Fifteen covers a year are wanted for the electronics end of a robot's wrist joints. The housing is 77 mm outside and 69 mm in bore, and its open face slants by 13°; heights count from where that face crosses the axis. A foam seal lies on the face and must end up 1.35 mm thick. Three M3 threaded pillars stand 29 mm from the axis, at 60°, 180° and 300° from the face's highest point, with their tops 12.6 mm up. Leads arch over the board to 19.2 mm. The joint works among cactus stems, in dust and splashes, and is opened often with an ordinary hex key.

At fifteen a year a mould never pays, and the slanted rim and deep screw wells cost nothing extra in sintered PA12.

The side wall is 4 mm, the same as the housing's, so it covers the seal's full width. The roof is 2.5 mm thick with its inside 20.5 mm up, which clears the leads by 1.3 mm. A sloping brow, rounded at both edges, slides past stems.

Three 10 mm bosses reach down to the pillars. They are the hard stops: when they land, the rim stands 1.35 mm off the housing, however hard someone tightens. They also run up into the roof, so the 7.4 mm wells for the screw heads are closed to the inside. Water in a well can only reach the 3.4 mm screw hole, where a sealing washer stops it. Under each head 4 mm of nylon remains, and an M3 x 10 screw then finds about 5.5 mm of thread in the pillar.

The part in build123d (millimetres):

```python
"""Small cap. The housing's slanted face crosses the axis at z = 78, and is highest toward +x."""

from types import SimpleNamespace
from build123d import *

UPPER_ARM = 425
FOREARM = 392.2
ELBOW_PORT = 80
LARGE = SimpleNamespace(
    name="Large", d=116, side=63.5, port=74.5, seam=109, top=137, brow=11, blend=6,
    port_d=106, port_deep=14, band=12, port_screw=4, port_screw_l=10, way_d=60, way_x=48, way_rise=14, room_d=108,
    gear_d=108, gear_z=(8, 30), gear_pcd=97, screw=5, gear_screw_l=30, ring_d=84, spline_d=62, ring_pcd=73, hub_screw_l=16, hub_recess=86, hub_web=3.5,
    bearing=(25, 37, 7, 28.8), bearing_name="6805", web_z=40, stator_d=85, stator_z=(46, 72), rotor_d=52, motor_top=76, plate_t=6, spigot=3,
    shaft_d=28, shaft_bore=19, press=0.04, wave_z=(11, 21), tube_d=17, tube_wall=1.5, star_d=48, pillar_r=48, board_d=104, cap_screw_l=20,
    clutch_d=34, disc_t=0.5, disc_free=1.4, disc_h=0.9, groove_d=22.9, clip_t=1.2, clip_w=3,
    link_d=86, link_wall=3, cone=30)
SMALL = SimpleNamespace(
    name="Small", d=77, side=46, port=53.7, seam=78, top=101, brow=10, blend=4,
    port_d=68, port_deep=11, band=9, port_screw=3, port_screw_l=8, way_d=40, way_x=30, way_rise=9, room_d=69,
    gear_d=70, gear_z=(7, 23), gear_pcd=62, screw=3, gear_screw_l=25, ring_d=52, spline_d=36, ring_pcd=44, hub_screw_l=12, hub_recess=54, hub_web=2.5,
    bearing=(17, 26, 5, 19.9), bearing_name="6803", web_z=31, stator_d=50, stator_z=(34, 50), rotor_d=30, motor_top=54, plate_t=5, spigot=2,
    shaft_d=19.5, shaft_bore=13, press=0.03, wave_z=(9, 16), tube_d=12, tube_wall=1, star_d=32, pillar_r=29, board_d=66, cap_screw_l=10,
    clutch_d=23, disc_t=0.3, disc_free=0.85, disc_h=0.55, groove_d=15.2, clip_t=1, clip_w=2.2,
    link_d=76, link_wall=3, cone=6)
SEAM_SLANT = 13
BAND_T = 1.5
CAP_WALL = 2.5
GASKET_SHUT = 1.35
PILLAR = 15
BOARD_T = 1.6
STAR_T = 2.5
FRICTION_T = 1
GROOVE_PLAY = 0.1
PILLAR_ANGLES = (60, 180, 300)
BEARING_PRESS = 0.01
BAND_STRETCH, BAND_PROUD = 0.021, 0.5
for size in (LARGE, SMALL):
    size.plate_top = size.motor_top + size.plate_t
    size.encoder_z = size.plate_top + 8
    size.clip_z = size.encoder_z - size.clip_t
    size.disc_z = size.clip_z - size.disc_h
    size.star_z = size.disc_z - FRICTION_T - STAR_T
    size.clutch_z = size.star_z - FRICTION_T
    size.groove_z = size.clip_z - GROOVE_PLAY
    size.board_z = size.plate_top + PILLAR
    size.tube_top = size.board_z + BOARD_T + 6
    size.cap_seat = size.board_z + BOARD_T + PILLAR + size.cap_screw_l - 6
    size.rear_bearing_z = size.motor_top - size.spigot
    size.brake_r = size.star_d / 2 + 9
    size.seat_d = size.bearing[0] - 1
    size.bearing_seat = size.bearing[1] - BEARING_PRESS
    size.band_d = size.d + 2 * BAND_PROUD
    size.band_bore = round((size.d - 2 * BAND_T) * (1 - BAND_STRETCH), 1)
LARGE.link_l = UPPER_ARM - 2 * (LARGE.port + LARGE.cone)
SMALL.link_l = FOREARM - ELBOW_PORT - SMALL.port - 2 * SMALL.cone
CUT, KEEP = Mode.SUBTRACT, Mode.INTERSECT
UP = (Align.CENTER, Align.CENTER, Align.MIN)
CLEAR = {2.5: 2.9, 3: 3.4, 4: 4.5, 5: 5.5, 6: 6.6, 8: 9, 10: 11}


def rod(d, z0, z1, mode=Mode.ADD, at=(Pos(),)):
    """A cylinder along the z of each place."""
    with Locations(*[place * Pos(0, 0, z0) for place in at]):
        Cylinder(d / 2, z1 - z0, align=UP, mode=mode)


def holes(places, d, depth):
    rod(d, -depth, 0, CUT, places)


def outline(points, plane=Plane.XY):
    """A polygon of (u, v) or (u, v, corner): a positive corner is a radius, a negative one a chamfer."""
    with BuildSketch(plane) as sketch:
        Polygon(*[p[:2] for p in points], align=None)
        for u, v, corner in (p for p in points if len(p) == 3 and p[2]):
            vertex = sketch.vertices().sort_by_distance((u, v, 0))[0]
            fillet(vertex, corner) if corner > 0 else chamfer(vertex, -corner)
    return sketch.sketch


def turned(points, mode=Mode.ADD, at=Pos()):
    """Revolves a half section of (diameter, z) or (diameter, z, corner) about the z of a place."""
    revolve(outline([(p[0] / 2, *p[1:]) for p in points], Plane(at * Rot(90, 0, 0))), Axis(at.position, Plane(at).z_dir), mode=mode)


def seam(size):
    """The slanted face between housing and cap."""
    return Pos(0, 0, size.seam) * Rot(0, -SEAM_SLANT, 0)


def pillars(size, z):
    return [Rot(0, 0, angle) * Pos(size.pillar_r, 0, z) for angle in PILLAR_ANGLES]


size = SMALL

low, w, flat = size.seam - size.d / 4, CAP_WALL, 0.74 * size.d
outside = [(0, low), (size.d, low), (size.d, size.top - size.brow, 5), (flat, size.top, 10), (0, size.top)]
with BuildPart() as part:
    turned(outside)
    turned([(0, low), (size.room_d, low), (size.room_d, size.top - size.brow - 1), (flat - 1, size.top - w), (0, size.top - w)], CUT)
    split(bisect_by=Plane(seam(size) * Pos(0, 0, GASKET_SHUT)))
    rod(10, size.board_z + BOARD_T + PILLAR, size.top, at=pillars(size, 0))  # the bosses run up into the roof, and close the screws' wells
    turned(outside, KEEP)
    holes(pillars(size, size.top), CLEAR[3], size.top)
    holes(pillars(size, size.top), 7.4, size.top - size.cap_seat)

result = part.part
```
